A pull-off instrument head rests on its sensor tube through one ring at its lower end. Heights count from the tube's stop shoulder, upwards.
- The shoulder is square and 32 mm in diameter. The tube above it is 29.8 mm, with a 30.8 mm ridge that has to pass through the ring.
- The head's plastic cup has a recess for the ring: 41.3 mm wide at its floor, which lies 1 mm above the shoulder, and 4 mm deep.
- A flange clamp comes up to 6 mm below the shoulder.
- Four M2 threaded rods on a 36.5 mm circle, at 45° and every 90° on, hold the head together. Each pulls upwards with about 250 N.
- Strong ring magnets sit close above; the ring must not divert their field.
- The user looks at it from below and needs to see where the head's key is, at 0°.
- It is handled daily; 5,000 are made a year.

Threads under a lasting pull and a stop that is struck at every refit speak against plastic; nearby magnets speak against plain steel. 6061 aluminium, turned and black anodised, suits both.

The ring is 41 mm outside and 5 mm thick, so it shows 1 mm below the cup and stays 2 mm clear of the clamp. Its 31.1 mm bore passes the ridge with 0.15 mm all round. From below, a 32.4 mm mouth is sunk 4 mm deep. The step between the two lands on the tube's shoulder, and the mouth hides the joint.

The rods screw into four through threads. With the mouth at 32.4 mm, about 1 mm of metal remains inside each thread and 1.25 mm outside.

A triangle 0.3 mm deep is milled into the lower face at 0° to show the key. Its corners have the cutter's 0.75 mm radius.

CAD program (build123d, mm):

```python
"""Collar. z = 0 is its lower face, 4 mm below the tube's stop shoulder, and +z points up.

STOP_Z and COLLAR_Z count from the tube's flange face, 17 mm below the shoulder.
"""

import math
from build123d import *

STOP_Z = 17
M2 = 2
BREAK = 0.3
COLLAR_D, COLLAR_MOUTH, COLLAR_BORE, COLLAR_Z, COLLAR_T, TIE_CIRCLE = 41, 32.4, 31.1, 13, 5, 36.5
MARK_X, MARK_R, MARK_DEPTH = 18.6, 2.9, 0.3
MARK_CORNER = 0.75  # the cutter's radius
UP = (Align.CENTER, Align.CENTER, Align.MIN)


def polar(radius, angle):
    return radius * math.cos(math.radians(angle)), radius * math.sin(math.radians(angle))


DIAGONALS = (45, 135, 225, 315)
TIES = [polar(TIE_CIRCLE / 2, a) for a in DIAGONALS]


def ring(outside, bore, length):
    with BuildPart() as solid:
        with BuildSketch():
            Circle(outside / 2)
            Circle(bore / 2, mode=Mode.SUBTRACT)
        extrude(amount=length)
    return solid.part


with BuildPart() as collar:
    add(ring(COLLAR_D, COLLAR_BORE, COLLAR_T))
    Cylinder(COLLAR_MOUTH / 2, STOP_Z - COLLAR_Z, align=UP, mode=Mode.SUBTRACT)
    chamfer(collar.edges().group_by(Axis.Z)[0], BREAK)
    with Locations(*TIES):
        Hole(M2 / 2)
    with BuildSketch() as mark:  # shows where the key is
        with Locations((MARK_X, 0)):
            RegularPolygon(MARK_R, 3, rotation=180)
        fillet(mark.vertices(), MARK_CORNER)
    extrude(amount=MARK_DEPTH, mode=Mode.SUBTRACT)

result = collar.part
```
